- Holds a 1.3 kg servo, shaft up, and lets it slide to tension a toothed belt.
- Datum: motor axis in mid-adjustment, and the top of the plate beneath; y points away from the driven pulley.
- The plate beneath has an 84 × 70 window for the motor and M5 threads at (±52, ±20).
- Servo flange, from below: spigot 50 × 3, four 5.5 holes on radius 35 at 45°.
- Adjustment: ±3 in y. A fixed bar, 10 thick with its near face at y 36.6, takes two pulling screws M4 × 25 at x ±38, height 4.
- Belt guards stand against it at x ±62, with 3.4 slots at y ±10, height 4.
- The motor's pulley starts at height 13.
- Belt pull: 60 N at peak torque.
- Needed: 60 a year.

It has to slide flat and keep the shaft upright, so it is milled from 6061 plate and faced parallel. Spigot bore, motor threads and slots come from one set-up.

Eight millimetres of thickness leaves 5 under the pulley. It also makes the threads for the motor's M5 screws 8 deep, and puts edge holes at height 4 in the middle of the plate.

The outline is 124 × 64: as wide as the guards stand, and long enough to surround the slots. Each slot is 5.5 wide with 6 between its end centres, which is the ±3 asked for.

The rear edge has two M4 threads, 14 deep. The pulling screws reach 10.4 in at mid-adjustment and 13.4 with the motor drawn right back, so they never bottom. Two M3 threads in each end hold the guards.

The part in OpenSCAD (millimetres):

```openscad
// Motor plate.

$fn = 96;

eps = 0.01;

// [thread size, value]
PITCH = [[3, 0.5], [4, 0.7]];
CORE = [[3, 2.5], [4, 3.3]];
CLEAR = [[5, 5.5]];
SIDES = [-1, 1];
MOTOR_SPIGOT = 50;
MOTOR_SCREWS = [for (k = [0:3]) 35 * [cos(45 + k * 90), sin(45 + k * 90)]];
MOTOR_PLATE = [124, 64, 8];
MOTOR_SLOTS = [for (x = SIDES, y = SIDES) [x * 52, y * 20]];
TENSION = 3;
DRAW_SCREW_X = [-38, 38];
GUARD_X = MOTOR_PLATE[0] / 2;
GUARD_SCREWS = [for (s = SIDES) [s * 10, MOTOR_PLATE[2] / 2]];

// Holes start at the origin and go down along -z.
module drill(d, deep) {
    translate([0, 0, -deep])
        cylinder(d = d, h = deep + eps);
}

module tap_blind(size, deep) {
    drill(size, deep);
    drill(lookup(size, CORE), deep + 3 * lookup(size, PITCH));
}

module slot(length, d) {
    hull()
        for (s = SIDES)
            translate([0, s * length / 2])
                circle(d = d);
}

module outline() {
    difference() {
        offset(r = 5)
            square([MOTOR_PLATE[0] - 10, MOTOR_PLATE[1] - 10], center = true);
        circle(d = MOTOR_SPIGOT);
        for (p = MOTOR_SLOTS)
            translate(p)
                slot(2 * TENSION, lookup(5, CLEAR));
    }
}

module plate() {
    difference() {
        linear_extrude(height = MOTOR_PLATE[2])
            outline();

        for (p = MOTOR_SCREWS)
            translate([p[0], p[1], MOTOR_PLATE[2]])
                drill(5, MOTOR_PLATE[2] + eps);

        for (x = DRAW_SCREW_X)
            translate([x, MOTOR_PLATE[1] / 2, MOTOR_PLATE[2] / 2])
                rotate([-90, 0, 0])
                    tap_blind(4, 14);

        // Places on both sides, the left ones first; points are (y, z).
        for (s = SIDES, p = GUARD_SCREWS)
            translate([s * GUARD_X, p[0], p[1]])
                rotate([0, s * 90, 0])
                    tap_blind(3, 8);
    }
}

plate();
```
